A glass 2 litre conical flask stands in a sprung steel clamp on a shaking tray. Between glass and steel goes a pad, so that the flask never touches the screws that hold the clamp down.

- Clamp floor: a flat disc 80 mm across, with four arms 24 mm wide that run flat out to 157 mm across.
- Two screw heads stand on it, 20 mm to each side of the middle, 7.5 mm across and 2.2 mm high. The screws are fitted before the pad.
- Flask: 166 mm across; its underside can be flat out to about 110 mm and then curves up.
- Flask with contents: up to 1.9 kg, shaken sideways at 2.2 g, day and night.
- 4 to 65 °C, splashes of medium, wiping with 70% ethanol.
- The pad must stay in place when the flask is pulled out.
- Needed: 4,000 a year.

Glass needs something soft that also grips and survives ethanol and 65 °C. EPDM sheet does this, and with an adhesive back it stays down when a flask is pulled.

The screw heads settle the thickness. They stand 2.2 mm high, so a 3 mm pad keeps the glass 0.8 mm above them. The weight of one flask, about 19 N spread over the pad, hardly compresses it. Two 9 mm holes, 40 mm apart, clear the 7.5 mm heads, with room for placing the pad by hand.

The disc is 110 mm across, matching the flat of the flask's underside. A larger one would lie under the curved heel and carry nothing. Beyond 80 mm the clamp's four arms carry it, and it ends well short of their bends.

The outline is a circle and two holes in plain sheet, so a steel-rule die cuts it in one stroke, with no mould to pay for.

The part in OpenSCAD (millimetres):

```openscad
// Clamp pad. Keeps the glass off the screw heads.

$fn = 180;

SIDES = [-1, 1];
CLAMP_SCREW_X = 20;
CLAMP_SCREW_HOLE_D = 9;
CLAMP_PAD_D = 110;
CLAMP_PAD_T = 3;
eps = 0.01;

difference() {
    cylinder(d = CLAMP_PAD_D, h = CLAMP_PAD_T);

    for (s = SIDES)
        translate([s * CLAMP_SCREW_X, 0, -eps])
            cylinder(d = CLAMP_SCREW_HOLE_D, h = CLAMP_PAD_T + 2 * eps);
}
```
